Design the support for the pivot of the hand lever that withdraws a wood copy lathe's cutter, for 300 machines a year in a dusty shop. It is screwed to the rear face of a steel block, 63.5 mm wide and 25.4 mm high, with four M5 threads spaced 48 × 14 mm about its middle; from that middle, the pivot lies 36 mm behind and level, and the lever, 9.5 mm thick, swings with its inner face 66.2 mm to the left on a shoulder screw whose M10 end needs a hole and a nut. The pivot carries at most 330 N up or down, and a turned sample up to 130 mm in diameter can lie along the bed with its axis 52 mm behind the pivot and 60 mm above it.

Pivot and seat are square to each other, so one strip of S235, 7.94 mm thick and 25.4 mm high, is cut and bent once to an angle. That saves a weld, and the holes are drilled after bending so that the pivot's place does not depend on the bend.

The lever's force acts 47 mm outside the nearest screws: 330 N × 47 mm = 15.5 N m, about 31 MPa in bending through their two 5.5 mm holes.

The pivot end is rounded to 12.7 mm radius. It then clears the largest sample by 1.7 mm, where a square corner would foul it by 3.5 mm. The inside bend radius is 12 mm and ends 3.4 mm before the round eye, so nut and shoulder seat on flat metal. The 10.2 mm hole fits the M10 end, and the outer face leaves the lever 0.2 mm of play.

The model, in CadQuery:

```python
"""Lever bracket. The angle behind the steel block that carries the lever's pin; its round end clears a sample of 130.

x = 0 is the block's middle, y = 0 lies 30 in front of its rear face, and z = 0 is its lower face; y points to the rear.
"""

import cadquery as cq

PL8 = 7.94
PL10 = 9.53
PL25 = 25.4
CARRIAGE_X = 399.5
QUILL_DX = -24.5
QUILL_Y = 22
QUILL_Z = 558
QUILL_X = CARRIAGE_X + QUILL_DX
BRACKET_Z = QUILL_Z + 2
BRACKET_W = 63.5
BRACKET_BACK = 30
BRACKET_SCREWS = [(x, PL25 / 2 + z) for x in (-24, 24) for z in (-7, 7)]
LEVER_X = QUILL_X - 71
LEVER_Y = 88
LEVER_Z = BRACKET_Z + PL25 / 2
LEVER_PIN_D = 10
LINK_X = LEVER_X + PL10 / 2
PIN_PLAY = 0.2  # at each side of what swings on a shoulder screw
BEND_R = 12

left, pivot = LINK_X + PIN_PLAY - QUILL_X, LEVER_Y - QUILL_Y

angle = (
    cq.Workplane("XY")
    .polyline([
        (left, pivot),
        (left, BRACKET_BACK),
        (BRACKET_W / 2, BRACKET_BACK),
        (BRACKET_W / 2, BRACKET_BACK + PL8),
        (left + PL8, BRACKET_BACK + PL8),
        (left + PL8, pivot),
    ])
    .close()
    .extrude(PL25)
    .edges("<X and <Y")
    .fillet(BEND_R + PL8)
    .edges(cq.selectors.NearestToPointSelector((left + PL8, BRACKET_BACK + PL8, PL25 / 2)))
    .fillet(BEND_R)
)

pin_plane = cq.Workplane("YZ", origin=(left, pivot, LEVER_Z - BRACKET_Z))
round_end = pin_plane.circle(PL25 / 2).extrude(PL8)
pin_hole = pin_plane.circle((LEVER_PIN_D + 0.2) / 2).extrude(PL8)
screw_holes = (
    cq.Workplane("XZ", origin=(0, BRACKET_BACK, 0))
    .pushPoints(BRACKET_SCREWS)
    .circle(5.5 / 2)
    .extrude(-PL8)
)

result = angle.union(round_end).cut(screw_holes).cut(pin_hole)
```
